This is the shaft of a 1.5 kW servo motor: 18 N m peak, 2500 rpm, with 500 N across at +32 mm. Positions in mm are from the mounting face, plus toward the load.

- Load end: 22 h6 to +57, key 6 x 6 x 40 centred at +32, M6 x 20 thread. The customer's hub must stop clear of the pilot, which ends at +5.
- Lip seal for 25 mm: +4.5 to −2.5.
- Front bearing, bore 25: −6 to −21, fixed both ways.
- Rotor sheets, bore 36 ± 0.035: −30 to −90, with a 3 mm ring at each end. A tab 4.9 wide stands 1.8 into the bore.
- Plate with a 31 hole: −113 to −121.
- Brake hub, bore 25.02: −155.5 to −166.5, key 8 x 7 x 14, 18 N m.
- Rear bearing, bore 20: −170 to −184.
- Encoder, hollow shaft bore 9: −192 to −208, drawn on by an M4 screw.

Make 20,000 a year.

Everything must slide on from one end or the other, so the diameters fall both ways from a 40 mm collar behind the rotor. Rotor and front bearing go on from the load's end; brake hub, rear bearing and encoder from the back.

The shaft is C45, turned from bar and toughened, with its seats ground between centres. Bending peaks under the front bearing: 500 × 45.5 = 22.8 N m, or 15 MPa at 25 mm. Strength is no issue; fits are.

The 22 mm end stops at a shoulder at +6.5, which keeps a hub 1.5 mm clear of the pilot. One ground length of 25.006 mm serves seal and bearing. A 31 mm shoulder and a circlip groove fix the bearing both ways.

The rotor seat is 36.06 mm, so the sheets are always 0.02 to 0.10 mm tight, and a 5 mm keyway takes their tab. Behind the collar a 30 mm waist passes the plate's hole and ends as the hub's stop. Relief grooves at the ground shoulders let the wheel run out.

The model, in CadQuery:

```python
"""Shaft."""

import math
import cadquery as cq

LEAD_IN = 0.5
PITCH = {3: 0.5, 4: 0.7, 6: 1, 12: 1}
PILOT_H = 5
FRONT_BEARING = (25, 52, 15)
X_FRONT_BEARING = -21
REAR_BEARING, X_REAR_BEARING = (20, 47, 14), -184  # 6204
SHAFT_D, SHAFT_END, END_THREAD_L = 21.99, 57, 20
X_SHOULDER = PILOT_H + 1.5  # a hub that is drawn home runs clear of the pilot
KEY, KEY_DEPTH, X_KEY = (6, 6, 40), 3.5, 32
K5, P9 = 0.006, 0.03  # interference of the bearing seats and of the keys
SHOULDER_D, ROTOR_SEAT_D, COLLAR_D, COLLAR_L, WAIST_D, HUB_SEAT_D = 31, 36.06, 40, 5, 30, 24.99
NECK_D, TAIL_D, X_TAIL, TAIL_L, TAIL_THREAD_L = 14, 8.99, -192, 16, 10
CLIP_ROOT_D = 23.9
CLIP_GROOVE_W = 1.3
RELIEF_W = 2
RELIEF_H = 0.3
HUB_KEY, HUB_KEY_DEPTH = (8, 7, 14), 4  # DIN 6885 section
TAB_W = 5
TAB_SLOT_L = 70
TAB_SLOT_DEPTH = 2
SHEET_T, SHEETS, X_STACK = 0.5, 120, -90
STACK_L = SHEET_T * SHEETS
RING_T = 3.04
HUB_L = 11
X_HUB = -166.5


def slope(angle):
    return math.tan(math.radians(angle))


def half_section(points):
    """A closed outline of (radius, z), to be revolved."""
    return cq.Workplane("XZ").polyline(points).close()


def drill_depth(size, length):
    """Full-diameter depth of the hole drilled for a blind thread."""
    return length + 1.6 * PITCH[size]


def tapped(size, length):
    """A blind tapped hole from z = 0 down."""
    r, deep = (size - PITCH[size]) / 2, drill_depth(size, length)
    centre = [(0, 0), (0.65 * size, 0), (size / 2, -0.15 * size / slope(30))]  # DIN 332 centre
    return half_section([*centre, (size / 2, -length), (r, -length), (r, -deep), (0, -deep - r / slope(59))]).revolve()


def inside(path):
    """The area between a contour and the axis, to be revolved."""
    return half_section([*path, (0, path[-1][1]), (0, path[0][1])])


def groove(root_d, z, width, reach=1):
    return half_section([(root_d / 2, z), (root_d / 2 + reach, z), (root_d / 2 + reach, z + width), (root_d / 2, z + width)])


Z_FRONT_SHOULDER = X_FRONT_BEARING + FRONT_BEARING[2]
X_RING = X_STACK - RING_T
X_HUB_KEY = X_HUB + 1 + HUB_KEY[2] / 2
SHAFT_FRONT = [(SHAFT_D, X_SHOULDER, 1, True), (FRONT_BEARING[0] + K5, X_FRONT_BEARING, 0.3, True), (SHOULDER_D, X_STACK + STACK_L + RING_T + 1, LEAD_IN, False),
               (ROTOR_SEAT_D, X_RING, 0.8, True), (COLLAR_D, X_RING - COLLAR_L, 0.3, False)]
SHAFT_REAR = [(TAIL_D, X_TAIL, LEAD_IN, True), (NECK_D, X_REAR_BEARING - 2, 0.3, False), (REAR_BEARING[0] + K5, X_REAR_BEARING + REAR_BEARING[2], 0.8, True),
              (HUB_SEAT_D, X_HUB + HUB_L, LEAD_IN, True), (WAIST_D, X_RING - COLLAR_L, LEAD_IN, False)]
CLIP_GROOVES = (Z_FRONT_SHOULDER, X_HUB - CLIP_GROOVE_W)
KEYWAYS = [(KEY[0] - P9, KEY[2], X_KEY, SHAFT_D, KEY_DEPTH), (TAB_W, TAB_SLOT_L, X_STACK + (TAB_SLOT_L - TAB_W) / 2, ROTOR_SEAT_D, TAB_SLOT_DEPTH),
           (HUB_KEY[0] - P9, HUB_KEY[2], X_HUB_KEY, HUB_SEAT_D, HUB_KEY_DEPTH)]


def shaft_path(steps, z, way):
    """The contour from the end at z."""
    path = []
    for d, end, edge, _ in steps:
        path += [(d / 2 - edge, z), (d / 2, z + way * edge), (d / 2, end)]
        z = end
    return path


def reliefs(steps, way):
    """Root diameter and lower z of the groove at each ground shoulder."""
    return [(round(d) - 2 * RELIEF_H, min(end, end - way * RELIEF_W)) for d, end, _, ground in steps if ground]


tail = X_TAIL - TAIL_L
part = inside(shaft_path(SHAFT_FRONT, SHAFT_END, -1) + shaft_path(SHAFT_REAR, tail, 1)[::-1]).revolve()
for d, z in reliefs(SHAFT_FRONT, -1) + reliefs(SHAFT_REAR, 1):
    part = part.cut(groove(d, z, RELIEF_W).revolve())
for z in CLIP_GROOVES:
    part = part.cut(groove(CLIP_ROOT_D, z, CLIP_GROOVE_W).revolve())
part = part.cut(tapped(6, END_THREAD_L).translate((0, 0, SHAFT_END)))
part = part.cut(tapped(4, TAIL_THREAD_L).rotate((0, 0, 0), (1, 0, 0), 180).translate((0, 0, tail)))
for width, length, middle, d, depth in KEYWAYS:
    floor = cq.Plane(origin=(0, d / 2 - depth, middle), xDir=(0, 0, 1), normal=(0, 1, 0))
    part = part.cut(cq.Workplane(floor).slot2D(length, width).extrude(COLLAR_D / 2))

result = part
```
